Needed: the threaded part of a toy bolt, to be glued into a separate head. Each set has eight, so 160,000 a year. Lengths are from the underside of the head.

- Head: a flat-bottomed socket, 9.2 across and 9 deep.
- It drops through plain 13 mm holes in a 15 mm worktop, with no strip, one or two strips of 8 mm on top.
- Below, it screws into a nut 12 thick. Right-hand thread, pitch 3.5, 12.6 at the roots and 10.1 at the crests, flanks at 45 degrees, crests and roots 0.5 wide, mouth chamfered 1.5.
- With two strips, the nut must still be nearly filled. With none, it must still close up tight.
- Loads: a twist of 0.45 N m and a pull of 90 N in any direction.
- A three-year-old must be able to start the thread. It will be chewed and dropped.

Maple takes a clean thread and wears well, so I cut this on a lathe from 12 mm rod with the grain along the axis. It stays bare, because paint would clog the thread, and is tumbled to take off the burrs.

Worktop and two strips are 31 thick. A length of 42 puts 11 into the 12 mm nut. The thread runs right up to the head, so the nut also closes when there is no strip.

The outside diameter is 12 and the root 9.5, which leaves 0.6 of play in the nut and makes starting easy. Crests are 0.5 wide, since sharp ones would crumble. The tip has a 1.5 chamfer to find the nut's mouth.

A plain tenon, 9 across and 8 long, leaves 1 mm for glue in the socket. Its 226 mm² carry the twist, or 90 N endways, at 0.4 MPa. Sideways at the tip, 90 N bends the tenon with 53 MPa: to be tested.

The model, in CadQuery:

```python
"""Long shank."""

import cadquery as cq

THREAD_D = 12
PITCH = 3.5
THREAD_FLAT = 0.5
THREAD_DEPTH = PITCH / 2 - THREAD_FLAT
LEAD_IN = 1.5  # chamfer on a bolt's tip and in a threaded hole
LONG_SHANK = 42  # reaches a nut through the worktop and two strips
TENON_D, TENON_L = 9, 8  # the glued end of a shank


def groove(root, mouth, top, length):
    """The turns of a thread's groove, from radius mouth to radius root; on the +x side the first lies at z = top."""
    half = THREAD_FLAT / 2
    wide = half + abs(mouth - root)
    turn = (
        cq.Workplane("XZ")
        .polyline([(root, -half), (root, half), (mouth, wide), (mouth, -wide)])
        .close()
        .sweep(cq.Workplane(obj=cq.Wire.makeHelix(PITCH, PITCH, root)), isFrenet=True)
        .val()
    )
    return cq.Workplane("XY").newObject(
        [turn.moved(cq.Location((0, 0, top - i * PITCH))) for i in range(int(length / PITCH) + 3)]
    )


length = LONG_SHANK

r = THREAD_D / 2
rod = (
    cq.Workplane("XY")
    .circle(r)
    .extrude(-length)
    .faces("<Z")
    .chamfer(LEAD_IN)
    .cut(groove(r - THREAD_DEPTH, r + 0.1, PITCH / 2, length))
    .union(cq.Workplane("XY").circle(TENON_D / 2).extrude(TENON_L))
)

result = rod
```
